- Moves the contact blades of four poles together, 50 mm along x, and insulates the 400 V poles from each other.
- Datum: the axis of the cam roller that closes the contacts, 12 mm in diameter; mid-thickness.
- Drive: two plates 6.6 mm apart reach to x = 62. They are joined to the carrier by 6 mm pins at x = 31 and 50.
- Poles at x = 104, 224, 344 and 464. Each has four blades a face, 8 mm wide at 8.3 mm pitch, and two 6 mm shoulder screws 8.3 mm either side of the pole.
- The fixed contacts spread the blades to 10 mm. The blades must still press after 0.6 mm of wear a face.
- Guides: openings 40.6 × 16.3 mm in the housing. Its end wall allows x = 500. The first opening lies at x = 68 to 74 while the contacts are open, and at 18 to 24 when they are closed.
- Load: 16 springs × 130 N × 0.2 friction = 416 N. The throw takes about 45 ms by estimate. If the contacts stick, the motor turns the cam with up to 116 N m.
- 400 a year.

One bar that joins four live poles has to insulate, and must not creep under springs beside warm copper. G10 glass-epoxy laminate does both. It is milled from strip, from both sides.

The bar is 40 × 16 mm, which leaves 0.3 mm over its thickness in the housing's openings. It ends at x = 490.6 mm, 9 mm before the end wall.

The bar's full thickness begins with a shoulder at x = 62.5, which leaves the first opening on closing and must enter it again. The play in the other openings lets it stand 0.3 mm off the middle there, and the first leaves 0.15 mm. A square shoulder could catch on the housing, and the blades would stop 11.5 mm short, only some 2.5 mm clear of the fixed contacts. So both faces have a lead-in at the shoulder, 1 mm deep and 5 mm long. It ends at x = 67.5, so that the full thickness still fills the opening at 68 to 74 while the contacts are open. The bar's sides need no lead-in: the tongue is as wide as the bar and never leaves the opening.

At each pole a recess 33.2 mm wide takes four blades side by side. The web left between the two faces is 8.8 mm thick, 1.2 mm less than the fixed contacts. Closed blades so lie on the copper and not on the web, and can follow 0.6 mm of wear a face. The recess's sides stand 3.6 mm over the web and push the blades along. The 6.2 mm holes leave the screws free to float.

At the drive's end a tongue 6.6 mm thick fits between the plates, with two reamed holes for the pins. In a free throw the highest load comes not from friction but at the end, where the cam brakes the bar and its blades, about 2.6 kg. If the shaft gains speed evenly over the 45 ms, a harmonic cam brakes them at up to 490 m/s², with 1270 N. The tongue's weakest section then carries 1270 / (6.6 × 34) = 5.7 MPa; G10 bears over 200. Contacts that stick load it far more. Once some 0.3 mm of play is taken up, the cam moves the bar by only 7.7 mm a radian, so the motor's 116 N m pull with up to 116 / 0.0077 = 15 000 N. That is 67 MPa in the same section, and 15 000 / (2 × 6 × 6.6) = 190 MPa where the two pins bear, which leaves little to spare.

The part in OpenSCAD (millimetres):

```openscad
// Contact carrier. About the closing roller. The web is 1.2 thinner than the fixed contacts: so far the blades can float, and follow wear.

$fn = 96;

SWITCH_X = 120;
POLE_PITCH = 120;
POLES = [for (k = [0:3]) (k - 1.5) * POLE_PITCH];
BLADE_PITCH = 8.3;
STROKE = 50;
BLADE_PIN_D = 6;
CARRIER_H = 40;
CARRIER_T = 16;
CARRIER_WEB = 8.8;
SEAT_W = 4 * BLADE_PITCH;
BLADE_HOLE = BLADE_PIN_D + 0.2;
DRIVE_X = -250;
CAM_R = 36;
CAM_T = 6;
TONGUE = [16, 62];
TONGUE_PINS = [31, 50];
YOKE_PIN_D = 6;
YOKE_GAP = CAM_T + 0.6;
SHOULDER_LEAD = [5, 1];  // long and deep
PRESS = 0.02;

SEAT_XS = [for (pole = POLES) SWITCH_X + pole - STROKE - DRIVE_X - CAM_R];
BLADE_HOLES = [for (x = SEAT_XS, s = [-1, 1]) x + s * BLADE_PITCH];

// A rectangle between two x and two y, with the corner radius r.
module patch(xs, ys, r) {
    translate([xs[0] + r, ys[0] + r])
        offset(r)
            square([xs[1] - xs[0] - 2 * r, ys[1] - ys[0] - 2 * r]);
}

// Thins the piece to the given web, from both sides, over the width w about x.
module thin(x, w, web) {
    for (s = [-1, 1])
        translate([x, 0, s * (web + CARRIER_T) / 2])
            cube([w, 2 * CARRIER_H, CARRIER_T], center = true);
}

// Slopes both faces down to the shoulder at x, so that it finds its way back into the housing's first opening.
module lead_in(x) {
    long = SHOULDER_LEAD[0];
    deep = SHOULDER_LEAD[1];
    face = CARRIER_T / 2;
    for (s = [0, 1])
        mirror([0, 0, s])
            rotate([90, 0, 0])
                linear_extrude(2 * CARRIER_H, center = true)
                    polygon([[x - long, face - 2 * deep], [x + 2 * long, face + deep], [x - long, face + deep]]);
}

module holes(xs, d) {
    for (x = xs)
        translate([x, 0, 0])
            cylinder(d = d, h = 2 * CARRIER_T, center = true);
}

difference() {
    linear_extrude(CARRIER_T, center = true)
        patch([TONGUE[0], SEAT_XS[3] + SEAT_W / 2 + 10], [-CARRIER_H / 2, CARRIER_H / 2], 6);
    for (x = SEAT_XS)
        thin(x, SEAT_W, CARRIER_WEB);
    thin(0, 2 * TONGUE[1] + 1, YOKE_GAP);
    lead_in(TONGUE[1] + 0.5);
    holes(BLADE_HOLES, BLADE_HOLE);
    holes(TONGUE_PINS, YOKE_PIN_D - PRESS);
}
```
